- Job: lets the pump's water out of the top of a pool robot, keeps fingers out, and comes off for clearing the impeller
- Datum: pump axis, heights from the floor, mm
- Opening in the roof: x ±50.4, y -67.4 to 61.4, with a bay running on to y 75.4 that narrows from 30.6 to 20.6 wide, the corners of its end rounded at 8.4
- Roof to match: 264.5 high at the centre, arched at 870 radius across y, 2.5 thick; beyond x ±45 it steps down 5.3
- Finger hollows in the roof run on into this part: floor at 253.5, beyond x ±42.8 and within y ±54, its corners rounded at 20; the sides lean outward, 41° from upright
- Screw boss at (0, 64), seat at 252, for one 3.5 screw
- Duct below: bore 64, top at 251.7
- Webs of the roof run below both sides of the opening, from x ±40 outward, top at 250.7
- A 24 mm cable hole centred at (0, -75) cuts into the edge
- Flow 15 m³/h; a 12 mm test finger must not enter
- Full sun, chlorinated water
- 20,000 a year

The finger and the flow pull against each other. I use three rings of six slots inside the duct's bore. The widest ring is 10.7 mm from edge to edge, so a 12 mm finger stays out. Together the slots open about 2,000 mm², and 15 m³/h leaves at 2.1 m/s.

ASA stands the sun, and moulding gives the arched top and all the slots in one shot. The wall is 2.5 mm to match the roof.

Only one screw is available, at one end. At the other, two tongues 14 mm wide reach about 3 mm under the roof, so the cover tips in and one screw holds it. The screw head sits in a well.

A ring on the underside ends 0.3 mm above the duct. It continues the bore up to the grille, so little water turns back into the robot, and the small gap keeps the cover from bearing on the duct.

CAD program (CadQuery, mm):

```python
"""Outlet cover."""

from math import hypot, radians, tan
import cadquery as cq

WALL = 2.5
DRAFT = 1
DEEP_DRAFT = 0.6
CLEAR = {2.9: 3.5, 3.5: 4.1, 4.2: 4.8}
TOP_Z, ARCH_R, LEDGE = 264.5, 870, 5.3
CROWN_X = 45
BRIDGE_X = 53
COVER_Y, COVER_SCREW_Y, COVER_SEAT_Z = (-67, 61), 64, 252
CABLE_Y, CABLE_HOLE = -75, 24
GRILLE = [(8.5, 19, 0, 1.8), (21, 25, 30, 2), (27.5, 31.5, 0, 3)]  # radii of each ring of slots, angle and width of its spokes
SCOOP_X, SCOOP_Y, SCOOP_Z = 42.8, 54, 253.5
DUCT_R = 32


def peg(at, d, start, end, draft):
    """A round pin, boss or hole of diameter d at start."""
    length = end - start
    return cq.Solid.makeCone(d / 2, d / 2 - length * tan(radians(draft)), length, cq.Vector(*at, start), cq.Vector(0, 0, 1))


def spun(corners):
    """An outline of (radius, height) revolved about the Z axis."""
    return cq.Workplane("XZ").polyline(corners).close().revolve(360, (0, 0, 0), (0, 1, 0))


def lean(length, draft=DEEP_DRAFT):
    return length * tan(radians(draft))


def arch(drop):
    """All that lies under the top of the roof, lowered by drop."""
    return cq.Workplane("YZ", origin=(0, 0, TOP_Z - ARCH_R)).circle(ARCH_R - drop).extrude(70, both=True)


def bridge_body(wall=0):
    def block(half):
        return (
            cq.Workplane("XY", origin=(0, 0, 195 - wall))
            .rect(2 * (half - wall + lean(wall)), 200)
            .extrude(75 + wall, taper=DEEP_DRAFT)
        )

    sides = block(BRIDGE_X + 0.6).intersect(arch(LEDGE + wall))
    crown = block(CROWN_X + 0.7).intersect(arch(wall))
    return sides.union(crown)


def scoops(wall=0):
    """The two finger hollows beside the grille."""
    height = 270 - SCOOP_Z + wall
    grow = wall * 0.45 + lean(height, 41)
    mouth = (
        cq.Sketch()
        .rect(90 - SCOOP_X + 2 * grow, 2 * (SCOOP_Y + grow))
        .vertices()
        .fillet(20 + grow)
    )
    return (
        cq.Workplane("XY", origin=((SCOOP_X + 90) / 2, 0, 270))
        .placeSketch(mouth)
        .extrude(-height, taper=41)
        .mirror("YZ", (0, 0, 0), union=True)
    )


def cover_blank():
    """The cover's outline at z 240, widening upward to z 270."""
    flare = lean(30)
    shift = flare * (hypot(14, 5) - 5) / 14  # sideways, along the slanted flanks of the screw tab
    side = BRIDGE_X - WALL - 0.5 + flare
    low, high, tab = COVER_Y[0] - flare, COVER_Y[1] + flare, COVER_SCREW_Y + 11 + flare
    outline = (
        cq.Sketch()
        .polygon([
            (-side, low), (side, low), (side, high), (15 + shift, high), (10 + shift, tab),
            (-10 - shift, tab), (-15 - shift, high), (-side, high), (-side, low),
        ])
        .vertices(">Y")
        .fillet(8 + flare)
    )
    return cq.Workplane("XY", origin=(0, 0, 270)).placeSketch(outline).extrude(-30, taper=DEEP_DRAFT)


def grille_slots():
    """Three rings of six slots."""
    rings = []
    for inner, outer, start, spoke in GRILLE:
        ring = spun([(inner + 0.2, 245), (outer - 0.2, 245), (outer + 0.1, 266), (inner - 0.1, 266)])
        bar = cq.Workplane("XY", origin=(0, 0, 244)).rect(80, spoke + 0.4).extrude(23, taper=DEEP_DRAFT)
        for k in range(3):
            ring = ring.cut(bar.rotate((0, 0, 0), (0, 0, 1), start + 60 * k))
        rings.append(ring)
    return rings


cover = bridge_body().intersect(cover_blank()).cut(scoops())

cavity = (
    bridge_body(WALL)
    .cut(scoops(WALL))
    .cut(peg((0, 0), 2 * DUCT_R + 4, COVER_SEAT_Z + 4, 270, -DRAFT))
    .cut(peg((0, COVER_SCREW_Y), 12, COVER_SEAT_Z, 270, -DRAFT))
    .cut(spun([(DUCT_R, COVER_SEAT_Z), (DUCT_R + 1.9, COVER_SEAT_Z), (DUCT_R + 2, COVER_SEAT_Z + 4), (DUCT_R - 0.1, COVER_SEAT_Z + 4)]))
)
cover = cover.cut(cavity)

# Two tongues reach under the roof
for x in (28, -28):
    tongue = cq.Workplane("XY", origin=(x, COVER_Y[0] - 3.5, 256.8)).box(14, 5.9, 1.9, centered=(True, False, False))
    root = cq.Workplane("XY", origin=(x, COVER_Y[0] - 0.21, 257)).box(14, 2.61, 3.5, centered=(True, False, False))
    cover = cover.union(tongue.union(root))

for ring in grille_slots():
    cover = cover.cut(ring)

cover = (
    cover
    .cut(peg((0, 0), 12, COVER_SEAT_Z, TOP_Z - WALL, DRAFT))
    .cut(peg((0, CABLE_Y), CABLE_HOLE, 250, 270, -DRAFT))
    .cut(peg((0, COVER_SCREW_Y), 8.4, COVER_SEAT_Z + WALL, 270, -DRAFT))
    .cut(cq.Workplane("XY", origin=(0, COVER_SCREW_Y, 250)).circle(CLEAR[3.5] / 2).extrude(20))
)

result = cover
```
